Please design a post to hold a steering servo on its side above a 3 mm floor plate. There is one post at each end of the servo, and I want a single design for both: 1600 a year for 800 cars.

Heights are from the top of the floor. Each ear of the servo is 3 mm thick and has two holes for M3, at 5.5 and 15.5 mm. The pairs are 48 mm apart along the car, and each is 4 mm from the end of the servo's case. The case passes beside the post, and its top is 20.5 mm up.

At stall the servo pushes its rod with 200 N along the car, 18 mm out from the ears' seat. That puts about 75 N of sideways pull on each post. The floor's underside must stay flush.

A plain block is enough: 7 x 11.5 mm in plan and 19.5 mm high, milled from 7075 aluminium and anodised. The block reaches 3.5 mm from the ear holes toward the case, which leaves 0.5 mm of clearance.

The two ear holes are tapped M3 right through the 7 mm. Screws can then enter from either face, so the same post turned end for end fits the other end of the servo.

One countersunk screw from below holds the foot. Its hole is 4.5 mm to the side of the ear holes, away from the case. In line with them it would run into the lower ear screw; here 1.5 mm of metal stays between the threads. The sideways pull tips the post about the edge of its foot, so the foot screw sees 75 x 10.5 / 3.5 = 225 N, well within an M3.

The model, in CadQuery:

```python
"""Servo post. z is up from the road, so the floor's top is at FLOOR_Z, not 0.
x and y start from the middle of the ear holes; SERVO alone is placed in the whole car."""

import cadquery as cq

FLOOR_Z = 10
SERVO = cq.Vector(-10, 136, 20.5)  # the ears' seat, on the spline's axis
SERVO_POST_W, SERVO_FOOT = 7, 4.5
M, PITCH = 3, 0.5


def tapped(depth):
    """A tapped hole's cutter, up z from the origin: thread, tap drill and drill point."""
    r = (M - PITCH) / 2
    end = depth + 2 * PITCH
    return (
        cq.Workplane("XZ")
        .polyline([(0, -0.3), (M / 2, -0.3), (M / 2, depth), (r, depth), (r, end), (0, end + 0.6 * r)])
        .close()
        .revolve(360, (0, 0), (0, 1))
    )


SERVO_ZS = (SERVO.z - 5, SERVO.z + 5)

post = (
    cq.Workplane("XY", origin=(0, -SERVO_FOOT - 3.5, FLOOR_Z))
    .box(SERVO_POST_W, SERVO_FOOT + 7, SERVO.z + 9 - FLOOR_Z, centered=(True, False, False))
)

foot_hole = tapped(6).translate((0, -SERVO_FOOT, FLOOR_Z))

# the servo's screws go right through the post
servo_holes = (
    cq.Workplane("YZ")
    .pushPoints([(0, z) for z in SERVO_ZS])
    .circle(M / 2)
    .extrude(SERVO_POST_W, both=True)
)

result = post.cut(foot_hole).cut(servo_holes)
```
